- A balance's lid has a glass pane that slides to the rear for loading from above. One guide on each side carries the pane under the lid.
- Datum: the lid's underside, on its centreline, at the hinge axis. Distances run sideways, forwards and down.
- Pane: 149 mm wide, 145 mm long, 2 mm thick. Shut, its front edge is 143 mm forward. It slides back 100 mm and must still be held there.
- Its top face should run 0.5 mm below the lid.
- The lid's opening reaches 72 mm each side. Flat metal for fixing runs from there to 78.5 mm, and from 4.5 to 146 mm forward.
- Pane and handle weigh about 1.2 N. The lid also swings up with them in place.
- Glass must slide easily and not be scratched.
- 6,000 guides a year; ethanol wipes.

The same section is needed along the whole run, so the guide is an extruded ABS strip, sawn to length. It needs no mould, and plastic does not scratch the glass. Since both ends are square, one piece turned round serves the other side.

The section is an upright with a lip. The upright is 3 mm wide and is bonded to the lid from 74.8 to 77.8 mm off the centreline, inside the flat strip. That leaves the pane 0.3 mm on each side.

The lip is 1.5 mm thick and reaches 4.3 mm inwards, so it carries 4 mm of the pane's edge. With a total height of 4 mm the channel is 2.5 mm high: the glass plus 0.5 mm of play.

The length is 138 mm, from 5 to 143 mm forward of the hinge. With the pane fully back, its front 38 mm still lie in the guides and keep it from tipping out.

The model, in CadQuery:

```python
"""Pane guide.

The origin is at mid-length, on the upright's inner face, level with the lip's underside:
74.8 mm sideways, 74 mm forward and 4 mm down from the brief's datum. X runs outwards, Z up.
OPENING_Y (front edge of the lid's opening) and HINGE_Y count rearwards from the balance's
own zero; here they only set the length.
"""

import cadquery as cq

OPENING_Y = -69
HINGE_Y = 70

GUIDE_SECTION = [(-4.3, 0), (3, 0), (3, 4), (0, 4), (0, 1.5), (-4.3, 1.5)]
GUIDE_RUN = (OPENING_Y - 4, HINGE_Y - 5)

half = (GUIDE_RUN[1] - GUIDE_RUN[0]) / 2

result = cq.Workplane("XZ").polyline(GUIDE_SECTION).close().extrude(half, both=True)
```
